Background: leads have to cross the wheel well of an automatic vehicle, right beside the gears of a steered drive wheel. Something must carry them and keep them out of the teeth.

Requirements, with distances from the face of the bulkhead behind the leads and heights above the floor:
- Up to ten leads of 4 to 8 mm, or six of which one is 12 mm. They must be tied down.
- The well is 529 mm wide between its side walls; leads enter and leave beyond both walls. As far as 44 mm from the bulkhead, the walls are only 240 mm high.
- The bulkhead offers three M4 threads, 285 mm high, at the middle and 240 mm to each side. Its flange overhangs at 298 mm.
- At the height of the leads, steered parts come within 69 mm of the bulkhead at full lock and 56 mm at the mechanical buffer. The gears lie between 244 and 266 mm high and float 10 mm up and down.
- Leads are laid in from the well, under the flange.
- Make 120 a year.

The leads need a floor, a wall against the gears and an open top. That is a channel folded from 1 mm DC01, laser cut and painted.

Inside it is 40 mm wide. Its front face stands 42 mm from the bulkhead, which leaves 27 mm to the steered parts at full lock and about 14 mm at the buffer. The front wall rises 26 mm above the floor, to 269 mm, so it screens the gears at their normal height. When they float up 10 mm, they stand 7 mm above its rim, and there it is the ties that keep the leads down and away. The back wall goes higher, to 291 mm, to reach the three screws, and still clears the flange.

The channel is 560 mm long and ends about 15 mm beyond each well wall, so none of its leads hangs free inside the well. Ten slots of 8 x 3 mm in the floor, in pairs every 130 mm, take cable ties.

The leads run out over the cut ends of a 1 mm sheet, which can chafe through them if they are left bare. So all cut edges are deburred ahead of painting, and each end of the floor takes 38 mm of rubber edge strip, the whole flat between the bends. The strips are pushed on once the well walls are in, because these slide in only 2 mm below the floor, and before the leads are laid.

The part in build123d (millimetres):

```python
"""Cross tray. Takes the leads across a wheel well, on the bulkhead (RAIL in the code); its front wall keeps them from the steering gears, and its slots take their ties.

x counts from the vehicle's middle, and the bulkhead's face is at x = 690; z is the height above the floor that the vehicle stands on.
"""

from build123d import *

RAIL_X = 686
RAIL_T = 4
RAIL_BACK = RAIL_X + RAIL_T
DUCT_T = 1
CROSS_TRAY_HALF, CROSS_TRAY_W, CROSS_TRAY_Z, CROSS_TRAY_H, TIE_PITCH = 280, 40, 243, 26, 130
CROSS_TRAY_SCREWS = [(y, 285) for y in (-240, 0, 240)]
CLEARANCE = {3: 3.4, 4: 4.5, 5: 5.5, 6: 6.6, 8: 9, 10: 11}
DOWN = (Align.CENTER, Align.CENTER, Align.MAX)
CUT = Mode.SUBTRACT


def holes(plane, spots, diameter, depth):
    """Round holes from the plane into the piece, against its normal."""
    with Locations(*[plane.location * Pos(*spot) for spot in spots]):
        Cylinder(diameter / 2, depth, align=DOWN, mode=CUT)


def folded(plane, corners, thickness, radii):
    """The section of a folded sheet: the metal lies right of the corners; radii are inside the bends."""
    face = [Vector(*corner) for corner in corners]
    ways = [(b - a).normalized() for a, b in zip(face, face[1:])]
    rights = [Vector(way.Y, -way.X) for way in ways]
    back = [point + (a + b) * thickness / (1 + a.dot(b)) for point, a, b in zip(face, rights[:1] + rights, rights + rights[-1:])]
    radii = radii if isinstance(radii, list) else [radii] * (len(face) - 2)
    with BuildSketch(plane) as section:
        Polygon(*back, *reversed(face), align=None)
        for k, radius in enumerate(radii, 1):
            inner, outer = (face, back) if ways[k - 1].cross(ways[k]).Z > 0 else (back, face)
            fillet(section.vertices().sort_by_distance(outer[k])[0], radius + thickness)
            fillet(section.vertices().sort_by_distance(inner[k])[0], radius)
    return section.sketch


back, top = RAIL_BACK + DUCT_T, CROSS_TRAY_SCREWS[0][1] + 6
corners = [(back, top), (back, CROSS_TRAY_Z), (back + CROSS_TRAY_W, CROSS_TRAY_Z), (back + CROSS_TRAY_W, CROSS_TRAY_Z + CROSS_TRAY_H)]
# All cut edges are deburred before painting. Each end of the floor takes 38 mm of rubber edge strip, which isn't drawn.
with BuildPart() as channel:
    extrude(folded(Plane.XZ, corners, DUCT_T, DUCT_T), CROSS_TRAY_HALF, both=True)
    holes(Plane.YZ.offset(back), CROSS_TRAY_SCREWS, CLEARANCE[4], DUCT_T)
    with BuildSketch(Plane.XY.offset(CROSS_TRAY_Z)):
        with Locations((back + CROSS_TRAY_W / 2, 0)), GridLocations(CROSS_TRAY_W - 14, TIE_PITCH, 2, 5):
            SlotOverall(8, 3, rotation=90)
    extrude(amount=-DUCT_T, mode=CUT)

result = channel.part
```
